Spray must not reach the 230 V switch of a parts washer. Design its box, on the outside of the tank's right wall. Positions count from a centre on that wall.

- **Wall holes:** 3.4 mm, one 48 mm in front and 11 below, two 40 mm behind, 27 above and below. A foam gasket seals the joint.
- **Wall fittings to cover:** a locknut 25 mm across, 10 mm behind and 10 below; an M4 earth stud, 17 mm behind and 16 above.
- **Switch, in the front face:** cut-out 30.2 mm high x 22.2, bezel 36 x 27. It reaches 26 mm in with its tabs and stands 9 mm out.
- **Mains cord, in the rear face:** M16 gland, 7 mm into the box.
- **Room:** the rim's lip hangs 34 mm above the centre; close to the wall there are 38 mm. Screwdrivers come straight at the wall.

A fire in the tank must not spread to the box. We build 20,000 a year.

Spray finds seams, and a plastic box could burn beside the tank. So the box is drawn in one piece from 1 mm DC01 and powder coated. A wiring fault could make it live, so it gets an earth wire from the tank's stud. The bare shell has nothing to fasten that wire to. So before coating, an M4 x 12 stud is welded to the inside of its outer face, 17 mm behind the centre and 16 above, opposite the tank's, and masked from the powder.

The body is 70 x 58 mm and 40 mm deep. Its length leaves 70 - 26 - 7 = 37 mm between switch tabs and gland for terminals and wire loops. The upright corners are R12, which helps the draw and leaves a 34 mm flat for the 30.2 mm cut-out. Switch and gland are centred 19 mm above the mouth. The cut-out then ends at 30 mm, below the top radius that starts at 32.

The flange is 101 x 68 mm and reaches 19 mm forward of the body. Its front screw is 13 mm ahead of the switch's face, so a driver passes in front of the 9 mm that the switch stands out. The gland's hole is 16.4 mm, which still clears an M16 thread once coated.

The part in OpenSCAD (millimetres):

```openscad
// Switch box. x runs to the rear, y up and z out from the wall.
// The origin is the middle of the mouth, which a spacer on each screw holds 2 mm out from the centre on the wall.

$fn = 96;

T = 1;  // sheet of tank, lid and switch box
COAT = 0.1;
BOX_L = 70;
BOX_W = 58;
BOX_H = 40;
BOX_R = 12;
BOX_TOP_R = 8;
BOX_FOOT_R = 2;
FLANGE_L = 101;
FLANGE_W = 68;
FLANGE_R = 5;
FLANGE_X = -3.5;
BOX_SCREWS = [[-48, -11], [40, -27], [40, 27]];
BOX_SCREW_HOLE = 3.4;
SWITCH_H = 19;
SWITCH_CUT = [30.2, 22.2];  // standard cut-out of a two-pole rocker switch
M16_THREAD = 16;
GLAND_HOLE = M16_THREAD + 0.2 + 2 * COAT;
STUD_AT = [17, 16];  // M4 weld stud for the earth wire, opposite the tank's; masked from the powder
STUD_D = 4;
STUD_L = 12;
STUD_FLANGE_D = 5.5;
STUD_FLANGE = 1;

ARC_STEPS = 24;  // facets of a quarter fillet
eps = 0.01;

// Rounded block whose four corners are turned from one profile
module turned_corners(profile) {
    hull()
        for (x = [-1, 1], y = [-1, 1])
            translate([x * (BOX_L / 2 - BOX_R), y * (BOX_W / 2 - BOX_R), 0])
                rotate_extrude()
                    polygon(profile);
}

module box_form(depth) {
    base = T - depth;
    low = base - 1;
    top = BOX_H - depth;
    r = BOX_R - depth;
    top_r = BOX_TOP_R - depth;
    foot_r = BOX_FOOT_R + depth;
    foot = [for (i = [0 : ARC_STEPS])
        let (a = 90 * i / ARC_STEPS)
        [r + foot_r * (1 - sin(a)), base + foot_r * (1 - cos(a))]];

    translate([-FLANGE_L, -FLANGE_W, base - 20])
        cube([2 * FLANGE_L, 2 * FLANGE_W, 20]);

    // body with its rounded top
    turned_corners(concat(
        [[0, low], [r, low]],
        [for (i = [0 : ARC_STEPS])
            let (a = 90 * i / ARC_STEPS)
            [r - top_r + top_r * cos(a), top - top_r + top_r * sin(a)]],
        [[0, top]]
    ));

    // hollow fillet at the foot, layer by layer
    for (i = [0 : ARC_STEPS - 1])
        turned_corners([
            [0, low], [foot[i][0], low], foot[i], foot[i + 1], [0, foot[i + 1][1]]
        ]);
}

module flange_outline(hole) {
    difference() {
        translate([FLANGE_X, 0])
            offset(r = FLANGE_R)
                square([FLANGE_L - 2 * FLANGE_R, FLANGE_W - 2 * FLANGE_R], center = true);
        for (p = BOX_SCREWS)
            translate(p)
                circle(d = hole);
    }
}

module box() {
    difference() {
        intersection() {
            box_form(0);
            translate([0, 0, -eps])
                linear_extrude(BOX_H + T)
                    flange_outline(BOX_SCREW_HOLE);
        }
        box_form(T);

        // switch
        translate([-BOX_L / 2 - eps, -SWITCH_CUT[0] / 2, SWITCH_H - SWITCH_CUT[1] / 2])
            cube([2 * T + eps, SWITCH_CUT[0], SWITCH_CUT[1]]);

        // cord gland
        translate([BOX_L / 2 - 2 * T, 0, SWITCH_H])
            rotate([0, 90, 0])
                cylinder(d = GLAND_HOLE, h = 2 * T + eps);
    }

    // earth stud, welded to the inside of the outer face
    translate([STUD_AT[0], STUD_AT[1], BOX_H - T - STUD_L])
        cylinder(d = STUD_D, h = STUD_L + eps);
    translate([STUD_AT[0], STUD_AT[1], BOX_H - T - STUD_FLANGE])
        cylinder(d = STUD_FLANGE_D, h = STUD_FLANGE + eps);
}

box();
```
